A servo turns a robot's forearm about its own length. This part joins the servo's horn to the forearm's hub and carries the forearm's weight. Distances count from the horn's face.

- Horn: 22 mm across, four M3 threads on a 16 mm circle, a centring recess 8 mm wide and 1.5 mm deep.
- Two bearings, 8 × 16 × 5 mm, with outer end faces at 10 and 54 mm and a tube between their inner rings, which are 10.6 mm outside.
- Hub: 8 mm bore from 64 to 100 mm, with a slot for a 2 mm key; a tube fills the gap to the bearing.
- One M4 screw with a washer must clamp hub, tubes and inner rings together.
- The servo's bracket leaves a radius of 11.6 mm round the horn.
- Load: 1.7 N m of bending, 3.4 N m of torque at stall.
- 10 a year.

The bearings set the journal at 8 mm, so only the material can add stiffness. Steel is three times as stiff as aluminium, and I take 42CrMo4, blackened against damp. The bending gives 1.7 N m / 50 mm³ = 34 MPa, and the stall torque about as much in shear.

Flange and shaft are turned as one piece. The flange is 22 mm across like the horn and 4 mm thick. Its 1.3 mm spigot finds the horn's recess without touching the bottom.

A 10 mm shoulder ends at the first bearing and presses only on its inner ring. From there a single 7.98 mm journal lets bearings, tubes and hub slide on. It stops at 99.5 mm, half a millimetre inside the hub, so the end screw clamps the stack and not the shaft's own end.

The keyway is 20 mm long and lies wholly within the hub. At stall the key carries 3.4 / 0.004 = 850 N.

CAD program (build123d, mm):

```python
"""Roll shaft."""

import math
from collections import namedtuple
from build123d import *

SLIP = 0.03
LEAD_IN = 0.5
PITCH = {2: 0.4, 2.5: 0.45, 3: 0.5, 4: 0.7, 5: 0.8, 6: 1.0}
CLEAR = {2: 2.4, 2.5: 2.9, 3: 3.4, 4: 4.5, 5: 5.5, 6: 6.6}
Key = namedtuple("Key", "size sunk proud")  # DIN 6885: its depth in the shaft and in the hub
KEY = Key(4, 2.5, 1.8)
SMALL_KEY = Key(2, 1.2, 1)
Bearing = namedtuple("Bearing", "bore outside width inner")
B688 = Bearing(8, 16, 5, 10.6)
Servo = namedtuple("Servo", "length width case flange flange_t reach nose tabs span gap hole horn horn_t pcd thread")
STANDARD = Servo(40.7, 19.7, 37, 27, 2.5, 44, 10.2, 54.5, 49, 10, 3.4, 22, 4, 16, 3)
MINI = Servo(30, 12, 30, 20, 2, 35, 6, 43, 38, 0, 2.4, 16, 3, 12, 2)
HORN_PILOT = (8, 1.5)  # the recess in the middle of a horn
HORN_SPIGOT = (HORN_PILOT[0] - SLIP, 0.2 - HORN_PILOT[1], 0)
ELBOW_BLOCK = (-18, 26)
ROLL_HORN, ROLL_KEY, ROLL_PLAY = -28, (48, 20), 0.02  # ROLL_KEY: middle and length
FORE_HUB_END = 72
CUT, ORIGIN = Mode.SUBTRACT, [(0, 0)]


def polar(r, degrees):
    return r * math.cos(math.radians(degrees)), r * math.sin(math.radians(degrees))


def circle_of(pcd, count, first=0, about=(0, 0)):
    return moved([polar(pcd / 2, first + 360 * k / count) for k in range(count)], about)


def moved(spots, by, turn=0):
    c, s = polar(1, turn)
    return [(by[0] + x * c - y * s, by[1] + x * s + y * c) for x, y in spots]


def rod(d, z, spots=ORIGIN, on=Plane.XY, mode=Mode.ADD):
    with Locations(*[on.location * Pos(x, y, sum(z) / 2) for x, y in spots]):
        Cylinder(d / 2, abs(z[1] - z[0]), mode=mode)


def bore(d, z, spots=ORIGIN, on=Plane.XY):
    rod(d, z, spots, on, CUT)


def tapped(d, mouth, floor, spots=ORIGIN, on=Plane.XY):
    """A blind thread, and under it the tap drill's run-out and point."""
    way, core = math.copysign(1, floor - mouth), d - PITCH[d]
    end, point = floor + way * 3 * PITCH[d], 0.3 * core
    bore(d, (mouth, floor), spots, on)
    bore(core, (floor, end), spots, on)
    with Locations(*[on.location * Pos(x, y, end + way * point / 2) * Rot(90 - 90 * way, 0, 0) for x, y in spots]):
        Cone(core / 2, 0, point, mode=CUT)


def outline(points, r=0, on=Plane.XY):
    with BuildSketch(on) as sketch:
        with BuildLine():
            Polyline(*points, close=True)
        make_face()
        if r:
            fillet(sketch.vertices(), r)
    return sketch.sketch


def shifted(steps, by):
    return [(d, z0 - by, z1 - by) for d, z0, z1 in steps]


def contour(steps, inside=False, edge=LEAD_IN):
    """The (diameter, z) line through steps of (diameter, from, to), with its standing edges chamfered."""
    way, points = 1 if inside else -1, []
    for k, (d, z0, z1) in enumerate(steps):
        before, after = (way * (steps[j][0] - d) if 0 <= j < len(steps) else 99 for j in (k - 1, k + 1))
        points += [(d + way * 2 * edge, z0), (d, z0 + edge)] if before > 3 * edge else [(d, z0)]
        points += [(d, z1 - edge), (d + way * 2 * edge, z1)] if after > 3 * edge else [(d, z1)]
    return [p for k, p in enumerate(points) if k == 0 or p != points[k - 1]]


def turned(outer, inner=(), edge=LEAD_IN):
    """Revolves a stepped outside round a stepped bore."""
    hole = contour(inner, True, edge) if inner else [(0, outer[0][1]), (0, outer[-1][2])]
    revolve(outline([(d / 2, z) for d, z in contour(outer, False, edge) + hole[::-1]], on=Plane.XZ), Axis.Z)


def keyway(d, middle, length, key=KEY):
    with BuildSketch(Plane.YZ.offset(d / 2 - key.sunk)) as slot:
        with Locations((0, middle)):
            SlotOverall(length, key.size, rotation=90)
    extrude(slot.sketch, key.size, mode=CUT)


def horn_screws(s):
    return circle_of(s.pcd, 2, 90) if s is MINI else circle_of(s.pcd, 4, 45)


ROLL_SHAFT = [HORN_SPIGOT, *shifted([(STANDARD.horn, ROLL_HORN, ROLL_HORN + 4), (10, ROLL_HORN + 4, ELBOW_BLOCK[0]), (B688.bore - ROLL_PLAY, ELBOW_BLOCK[0], FORE_HUB_END - 0.5)], ROLL_HORN)]
ROLL_THREAD = 9

end = ROLL_SHAFT[-1][2]
with BuildPart() as part:
    turned(ROLL_SHAFT, edge=0.3)
    keyway(B688.bore, ROLL_KEY[0] - ROLL_HORN, ROLL_KEY[1], SMALL_KEY)
    bore(CLEAR[3], (0, 4), horn_screws(STANDARD))
    tapped(4, end, end - ROLL_THREAD)

result = part.part
```
